- Where a medium-voltage cable's screen is cut back, the field crowds at the edge. This part must carry the earthed screen onward and spread that field, at 16.2 kV in service and 140 kV on impulse.
- Datum: the cut end of the cable insulation. The screen is cut 134 mm behind it. Insulation is 27.7 to 33.3 mm across, and the screen adds about 1.5 mm.
- An insulating rubber tube, 52.5 mm outside and 26.5 mm in the bore, runs from the datum and is bonded to this part. Its outside ends at 98 mm.
- The connector housing's earthed neck, with a 50 mm bore, covers 98 to 110 mm and must touch this part.
- The bonded pair is pushed along the greased cable, this end first.
- Quantity: 5,000 a year.

To continue the cable's screen the part must itself conduct, so it is carbon-filled EPDM, moulded along its axis.

Its inner face leaves the bore on a tangent 30 mm radius about 9.5 mm in front of the screen's cut edge, and flares to 42.5 mm across. The edge is thus covered by earthed rubber, and the field spreads over a smooth curve instead of a corner.

The collar is 52.5 mm across, flush with the tube, and runs from 98 to 124 mm. The housing's neck grips it over about 11 mm; the mould is parted and gated on the part left outside.

At the screen's edge the bore has widened to 28.5 mm. It grips the screen along most of the tail, which ends at 158 mm. This end leads onto the cable, so its mouth opens to 35 mm and the inner step is a ramp, not a shoulder. The tail tapers from 43 to 39 mm outside.

The model, in CadQuery:

```python
"""Stress cone. Conductive end of the adapter; it covers the cut edge of the cable screen and its flare spreads the field."""

import cadquery as cq

RUN_OUT_R = 30  # the flare leaves the bore on this tangent radius
ADAPTER_D = 52.5
ADAPTER_L = 158
GREY_L = 98
COLLAR_TO = 124
TAIL_ROOT_D = 43
TAIL_END_D = 39
ADAPTER_BORE, TAIL_BORE = 26.5, 28.5  # as moulded, for insulation of 27.7 to 33.3 and its screen
FLARE_X = 119
FLARE_D = 42.5
SCREEN_X = 134
TAIL_MOUTH, TAIL_MOUTH_L, RAMP_L = 35, 6, 4  # the adapter goes on tail first, so its mouth and inner step are ramps
FLARE_FACE = [(GREY_L, ADAPTER_D), (GREY_L, FLARE_D, 5), (FLARE_X, ADAPTER_BORE, RUN_OUT_R)]


def half_section(*corners):
    """Sketch to revolve about X. A corner is (x, diameter), or (x, diameter, radius) if it is rounded."""
    points = [(x, d / 2) for x, d, *_ in corners]
    sketch = cq.Sketch().polygon(points + points[:1])
    for x, d, *radius in corners:
        if radius:
            corner = cq.selectors.NearestToPointSelector((x, d / 2, 0))
            sketch = sketch.reset().vertices(corner).fillet(radius[0])
    return sketch.reset()


cone = (
    cq.Workplane("XY")
    .placeSketch(half_section(
        *FLARE_FACE, (SCREEN_X - RAMP_L, ADAPTER_BORE), (SCREEN_X, TAIL_BORE), (ADAPTER_L - TAIL_MOUTH_L, TAIL_BORE, 3), (ADAPTER_L, TAIL_MOUTH),
        (ADAPTER_L, TAIL_END_D, 1), (COLLAR_TO, TAIL_ROOT_D), (COLLAR_TO, ADAPTER_D, 1.5)))
    .revolve(360, (0, 0, 0), (1, 0, 0))
)

result = cone
```
